Design the cover for a motor controller's case, which is worn in a cloth pouch. All heights are from the outside of the case's floor.

The case is 95.2 × 59.2 mm with 5 mm outer corners, and its rim ends at 20.6 mm. The circuit board's top face is at 8.6 mm. The board lies loose on four posts at (±41, ±23) from the middle, and this part has to hold it down. M3 threads in those posts run from 3 to 7 mm. The tallest component reaches 19.6 mm.

The board gives off a few watts, which must get out upward. Loads are no more than a hand pressing on the pouch. 20 are needed each year.

One set of screws can close the case and clamp the board, if the lid reaches down to it. Four posts, 6.4 mm across with 3.4 mm holes, run 12.4 mm below the lid's underside and land on the board. At that point the underside stands at 21 mm, 0.4 mm above the case's rim, so the posts always clamp first and the board cannot rattle.

The plate is 2 mm thick and clears the tallest component by 1.4 mm. Its outside is then at 23 mm, and a 20 mm screw reaches down to 3 mm, the full length of the thread.

Six slots of 30 × 2.5 mm let warm air out. I print the lid in PETG on its flat outside, posts up, so it needs no supports.

CAD program (CadQuery, mm):

```python
"""Controller lid. Its posts hold the board down; the outside is at z = 0."""

import cadquery as cq

CLEAR = {2: 2.2, 2.5: 2.9, 3: 3.4, 4: 4.5, 5: 5.5}  # clearance holes
BOARD_T = 1.6
CONTROL_BOARD, CONTROL_HOLES = (90, 54), [(x, y) for x in (-41, 41) for y in (-23, 23)]
CASE_WALL = 2
CASE_GAP = 0.6
CASE_H = 21
CASE_POST = 7
CASE_W, CASE_D = (s + 2 * (CASE_WALL + CASE_GAP) for s in CONTROL_BOARD)
POST_TOP = CASE_WALL + CASE_H - CASE_POST - BOARD_T

lid = (
    cq.Workplane("XY")
    .box(CASE_W, CASE_D, CASE_WALL, centered=(True, True, False))
    .edges("|Z")
    .fillet(5)
)

posts = cq.Workplane("XY").pushPoints(CONTROL_HOLES).circle(3.2).extrude(POST_TOP)
holes = cq.Workplane("XY").pushPoints(CONTROL_HOLES).circle(CLEAR[3] / 2).extrude(POST_TOP)
vents = cq.Workplane("XY").rarray(7, 1, 6, 1).slot2D(30, 2.5, 90).extrude(CASE_WALL)

result = lid.union(posts).cut(holes).cut(vents)
```
